We need the small gear that drives the third wheel of a servo. It runs loose on a fixed, hardened 1.5 mm pin, greased, at up to 1,225 rpm, and has to pass 0.7 N m at stall, which the controller cuts back after a second.

From its lower end as zero: a fixed face supports it at -0.05, and the steel drum that turns it has a roof from 0.15 to 1.55. The wheel it drives lies at 4.05 to 6.35, with 49 teeth, module 0.3, 20 degrees, shifted inward by 0.3 modules, on an axis 9.15 mm away. A bush closes the space at 6.85. The drum is made and hardened separately. Bores this small can't be ground here.

Twelve teeth follow from the centres and the mate. That few would be undercut by the hob, and an outward shift of 0.3 modules just prevents it. The shift also brings the root to 3.03, which leaves 0.75 of metal round the 1.53 bore.

With 0.7 N m at a 1.8 mm radius, the teeth carry 389 N, so the piece is 16MnCr5, turned, hobbed and case-hardened. Even so, stall overloads the flanks: over the wheel's 2.3 of width they see about 3,300 MPa, and case-hardened teeth are rated for some 2,400 under a brief load, which is reached at 0.37 N m. Stall is therefore for moments only, and a servo that stalls often needs its teeth checked for pitting and the worn gears changed. The bore is sized before hardening. Its lowest 0.9 is eased to 1.6.

The lower 1.55 is reduced to 4.04 across but still toothed, and is pressed into a matching hole in the drum's roof. The full teeth above form a shoulder that stops on the drum. It reaches 0.15 below the roof, so the pinion and not the drum rubs on the support. The total length is 6.75, which leaves 0.15 of end play in all.

CAD program (CadQuery, mm):

```python
"""Second pinion."""

import math
import cadquery as cq


def polar(r, degrees):
    return r * math.cos(math.radians(degrees)), r * math.sin(math.radians(degrees))


PRESSURE_ANGLE, BACKLASH = 20, 0.02  # the backlash comes off each tooth


class Teeth:
    def __init__(self, count, module, shift, stub=0, backlash=BACKLASH):  # shift, and what is taken off the tips, in modules
        self.count, self.module, self.shift, self.stub, self.backlash = count, module, shift, stub, backlash


SECOND_PINION = Teeth(12, 0.3, 0.3)
END_PLAY, TOOTH_CHAMFER = 0.05, 0.15
RUN = 0.03
SHORT_PIN_D = 1.5
TOWER_Z = 29.7
DRUM_Z = 31.3
SECOND_PINION_Z, SECOND_PINION_TOP_Z, SECOND_SPIGOT_D = TOWER_Z + END_PLAY, 36.5, 4
SECOND_PINION_H = SECOND_PINION_TOP_Z - SECOND_PINION_Z
BORE_EDGE, MOUTH_D, MOUTH_L = 0.1, 1.6, 0.9  # the pinions' bores; the second's is eased at its lower end
KEY_FIT = 0.04


def tip_d(teeth):
    return teeth.module * (teeth.count + 2 + 2 * teeth.shift - 2 * teeth.stub)


def root_d(teeth):
    return teeth.module * (teeth.count - 2.5 + 2 * teeth.shift)


def base_d(teeth):
    return teeth.module * teeth.count * math.cos(math.radians(PRESSURE_ANGLE))


def half_tooth(teeth, r):
    """Degrees from the middle of a tooth to its involute flank, at radius r."""
    pressure, rolled = math.radians(PRESSURE_ANGLE), math.acos(min(1, base_d(teeth) / 2 / r))
    thickness = teeth.module * (math.pi / 2 + 2 * teeth.shift * math.tan(pressure)) - teeth.backlash
    return math.degrees(thickness / (teeth.module * teeth.count) + math.tan(pressure) - pressure - math.tan(rolled) + rolled)


def toothed(teeth, outer_d):
    """Outline of involute teeth from the root circle to outer_d; the first tooth points along +x."""
    low, foot, high = root_d(teeth) / 2, base_d(teeth) / 2, outer_d / 2
    step = 360 / teeth.count
    gear = cq.Workplane("XY").moveTo(*polar(low, -half_tooth(teeth, low)))
    for middle in (k * step for k in range(teeth.count)):
        def flank(r, side):
            return polar(r, middle + side * half_tooth(teeth, r))

        gear = (
            gear.lineTo(*flank(foot, -1))
            .threePointArc(flank((foot + high) / 2, -1), flank(high, -1))
            .threePointArc(polar(high, middle), flank(high, 1))
            .threePointArc(flank((foot + high) / 2, 1), flank(foot, 1))
            .lineTo(*flank(low, 1))
            .threePointArc(polar(low, middle + step / 2), polar(low, middle + step - half_tooth(teeth, low)))
        )
    return gear.close()


def half_section(*points):
    """Half of a turned piece, as (diameter, z) corners."""
    return cq.Workplane("XZ").polyline([(d / 2, z) for d, z in points]).close()


def pinion_blank(teeth, height, bore, spigot_d, spigot_h):
    """A pinion before its teeth are cut, with its spigot at the end z = 0."""
    c, e, tip, spigot = TOOTH_CHAMFER, BORE_EDGE, tip_d(teeth), spigot_d + KEY_FIT
    return half_section(
        (bore, e), (bore + 2 * e, 0), (spigot - 2 * c, 0), (spigot, c), (spigot, spigot_h), (tip, spigot_h),
        (tip, height - c), (tip - 2 * c, height), (bore + 2 * e, height), (bore, height - e))


result = (
    pinion_blank(SECOND_PINION, SECOND_PINION_H, SHORT_PIN_D + RUN, SECOND_SPIGOT_D, DRUM_Z - SECOND_PINION_Z)
    .revolve(360, (0, 0, 0), (0, 1, 0))
    .cut(cq.Workplane("XY").circle(MOUTH_D / 2).extrude(MOUTH_L))
    .intersect(toothed(SECOND_PINION, tip_d(SECOND_PINION) + SECOND_PINION.module / 10).extrude(SECOND_PINION_H))
)
```
